A wheel drive hangs at the foot of a rover's leg, held between two plates. This one is on the side of the wheel.

Datum: the wheel's axis, and the plate's seat on leg and housing.
1. Housing: a disc 108 mm across with four M4 threads on a 99 mm circle, one of them on the leg's line. Beyond the seat it goes on as a cylinder of 87 mm.
2. Leg: 30 mm wide, leans 27° from vertical, starts 55 mm up from the axis, with M6 through bolts at 72 and 104 mm.
3. Tyre: its turning side wall is 11 mm outboard of the seat at its widest. Plate and bolt heads must stay clear of it.
4. Load: up to 200 N fore or aft at the ground, 125 mm below the axis, shared equally with the other plate. At kerbs, 560 N upward, 63 mm outboard.
5. Mud, water and stones. Four a year.

With 11 mm to the tyre, thickness is what counts. A flat 4 mm plate of 6061 with 3.3 mm button heads leaves at least 3.7 mm, which is tight but free. Flat also means that it can be laser-cut, tumbled and anodised, with no bending or milling.

The outline is a disc of 55 mm radius with a 30 mm arm that reaches 118 mm up the leg. An 87.4 mm opening lets the housing's cylinder through with 0.2 mm all round, and leaves a ring 11.3 mm wide for the four M4 screws.

The push bends the arm at its first bolt: 200 × (0.125 + 0.064) = 38 N m, half of it in this plate. Across the 6.6 mm hole that gives at most 32 MPa. A kerb adds at most 560 × (63 + 32) / 34 = 1,560 N upward on this plate, or 17 MPa along the arm. As the leg leans, this force also passes 72 × sin 27° = 32.7 mm to the side of the first bolt, and bends the arm there by at most 1,560 × 0.0327 = 51 N m, or 86 MPa. All together that is 135 MPa at most, and 6061-T6 yields at about 240. Fillets of 45 mm lead the disc into the arm, so there is no sharp corner at the neck.

CAD program (CadQuery, mm):

```python
"""Outer foot plate."""

import cadquery as cq

BEAM = 30
PLATE_T = 4
FOOT_R, FOOT_ARM, FOOT_HOLES = 55, 118, (72, 104)
FOOT_PCD, FOOT_SCREWS = 99, 4
CAN_D = 87
CLEAR = {3: 3.4, 4: 4.5, 5: 5.5, 6: 6.6, 8: 9}
opening = CAN_D + 0.4

arm = cq.Workplane("XY").box(BEAM, FOOT_ARM, PLATE_T, centered=(True, False, False))

plate = (
    cq.Workplane("XY")
    .circle(FOOT_R)
    .extrude(PLATE_T)
    .union(arm)
    .edges("|Z")
    .edges(cq.selectors.BoxSelector((-BEAM, BEAM, -1), (BEAM, FOOT_R, PLATE_T + 1)))
    .fillet(45)
    .edges("|Z and >Y")
    .fillet(4)
)

result = (
    plate.faces(">Z")
    .workplane(origin=(0, 0, 0))
    .hole(opening)
    .polarArray(FOOT_PCD / 2, 0, 360, FOOT_SCREWS)
    .hole(CLEAR[4])
    .pushPoints([(0, u) for u in FOOT_HOLES])
    .hole(CLEAR[6])
)
```
